Inside our hollow piston rod a ball screw turns, and its free end needs steadying. Design the ring that sits on that end and runs in the rod.

Starting from the screw's 10 mm shoulder, the tip is 5.95 mm in diameter and 9 mm long, with a retaining clip whose near face is 6.1 mm from the shoulder. The rod's bore is 11 H7, stainless steel, lightly greased. The screw turns at up to 3,000 rpm while the rod slides past at 100 mm/s over 50 mm. Loads are small, only what a slightly bent screw causes. The rod is closed in front, so each stroke must move about 4.8 cm³ of air past the ring. Yearly need: 800.

At 3,000 rpm the ring rubs at π x 10.92 mm x 50 /s = 1.7 m/s under little load and little grease. Acetal runs well on steel like that and will not score the bore, so I turn it from acetal rod.

The outside is 10.92 mm, which leaves 0.08 mm of play. With the 0.05 mm of play in the ring's own bore, the screw's tip can move 0.065 mm off centre, where the bare 10 mm screw could move 0.5 mm and touch the rod. The ring is 6 mm long, with 0.1 mm to spare under the clip, and its 6 mm bore slips over the tip.

Air needs its own way, since the play is too small for it. A groove along the outside, 2 mm wide and 0.8 mm deep, gives about 1.5 mm². At full speed the air moves through it at 95 x 100 / 1.5 = 6,300 mm/s, or 6 m/s. Outer edges are chamfered 0.5 mm.

The part in OpenSCAD (millimetres):

```openscad
// Wear ring. The groove lets the hollow rod breathe.

$fn = 96;

EDGE = 0.5;
WEAR_RING_PLAY = 0.08;
WEAR_RING_BORE = 6;
WEAR_RING_LENGTH = 6;
AIR_GROOVE = 2;
AIR_GROOVE_DEPTH = 0.8;
ROD_BORE = 11;
WEAR_RING_D = ROD_BORE - WEAR_RING_PLAY;
eps = 0.01;

module make_ring(outside, bore, length, edge) {
    rotate_extrude()
        polygon([
            [bore / 2, 0],
            [outside / 2 - edge, 0],
            [outside / 2, edge],
            [outside / 2, length - edge],
            [outside / 2 - edge, length],
            [bore / 2, length]
        ]);
}

difference() {
    make_ring(WEAR_RING_D, WEAR_RING_BORE, WEAR_RING_LENGTH, EDGE);
    translate([WEAR_RING_D / 2 - AIR_GROOVE_DEPTH, -AIR_GROOVE / 2, -eps])
        cube([2 * AIR_GROOVE_DEPTH, AIR_GROOVE, WEAR_RING_LENGTH + 2 * eps]);
}
```
